- The fixed core of an outrunner motor: it holds the wound stator and both shaft bearings on a motor housing.
- Datum: the floor of the recess in the housing's deck, height 0, on the motor's axis.
- Deck: 3 mm thick under the part and 4 mm round it, with a locating recess 40.1 mm across and 1 mm deep, and clearance holes for four M4 × 10 screws from below on a 27.5 mm circle. An O-ring of 35.5 mm mean diameter seals under the part.
- Stator: bore 36 mm, stack from height 6.5 to 21.5, to be bonded. Its winding reaches down to 3.5, no closer than 21.5 mm to the axis.
- Bearings: two 626 (6 × 19 × 6), at heights 0 to 6 and 17 to 23, with a spacer between their outer rings.
- Rotor: a 14 mm hub down to 23.5, a roof at 25.5.
- Loads: 65 N of lift, 2 N m of torque.
- 800 a year.

The bearings, the stator and the deck's recess must share one axis. So this is a turned part in 6061, with the bearing bore and the locating foot cut in one chucking.

The bore is 18.995 mm, a light press for the outer rings. At height 23 it steps in to 16.5 mm. The upper bearing stops there, the rotor's hub still passes, and 65 N of lift presses on the 70 mm² ledge with under 1 MPa.

The foot is 40 mm across, so it centres in the recess, covers the O-ring and stays 1.5 mm clear of the winding. Its top at 6.5 carries the stack. Above it the column is 35.94 mm, which leaves 0.06 mm for adhesive. The column ends at 24.5, 1 mm under the rotor's roof.

The four M4 holes are 9 mm deep for 7 mm of screw. They leave just over 2 mm of metal toward the bore and toward the outside.

CAD program (build123d, mm):

```python
"""Stator carrier. Heights here count from 10 mm below the brief's height 0."""

from build123d import *

STACK_Z = 16.5
CARRIER_D, CARRIER_FOOT_D, CARRIER_Z, CARRIER_TOP = 36, 40, 10, 34.5
CARRIER_COLUMN_D = CARRIER_D - 0.06  # the stator is bonded on
MOTOR_PCD, MOTOR_TAP = 27.5, 9
BEARING_D = 19
BEARING_TOP, SHOULDER_D = 33, 16.5
BEARING_BORE = BEARING_D - 0.005
BOTTOM = (Align.CENTER, Align.CENTER, Align.MIN)


def lathe_profile(points, about="Z"):
    """Half section through (radius, position) points, to revolve about Z or X."""
    with BuildSketch(Plane.XZ if about == "Z" else Plane.XY) as half:
        with BuildLine():
            Polyline(*[p if about == "Z" else p[::-1] for p in points], close=True)
        make_face()
    return half.sketch


def around(radius, count, start=0, side=0):
    """Points at even angles round the origin."""
    return [tuple(Vector(radius, side).rotate(Axis.Z, start + 360 * k / count))[:2] for k in range(count)]


MOTOR_SCREWS = around(MOTOR_PCD / 2, 4, 45)

foot, column, bore = CARRIER_FOOT_D / 2, CARRIER_COLUMN_D / 2, BEARING_BORE / 2
with BuildPart() as carrier:
    revolve(lathe_profile([
        (bore + 0.3, CARRIER_Z), (foot - 0.3, CARRIER_Z), (foot, CARRIER_Z + 0.3), (foot, STACK_Z), (column, STACK_Z), (column, CARRIER_TOP - 1),
        (column - 1, CARRIER_TOP), (SHOULDER_D / 2, CARRIER_TOP), (SHOULDER_D / 2, BEARING_TOP), (bore, BEARING_TOP), (bore, CARRIER_Z + 0.3)]), axis=Axis.Z)
    with Locations(*[(x, y, CARRIER_Z) for x, y in MOTOR_SCREWS]):
        Cylinder(2, MOTOR_TAP, align=BOTTOM, mode=Mode.SUBTRACT)

result = carrier.part
```
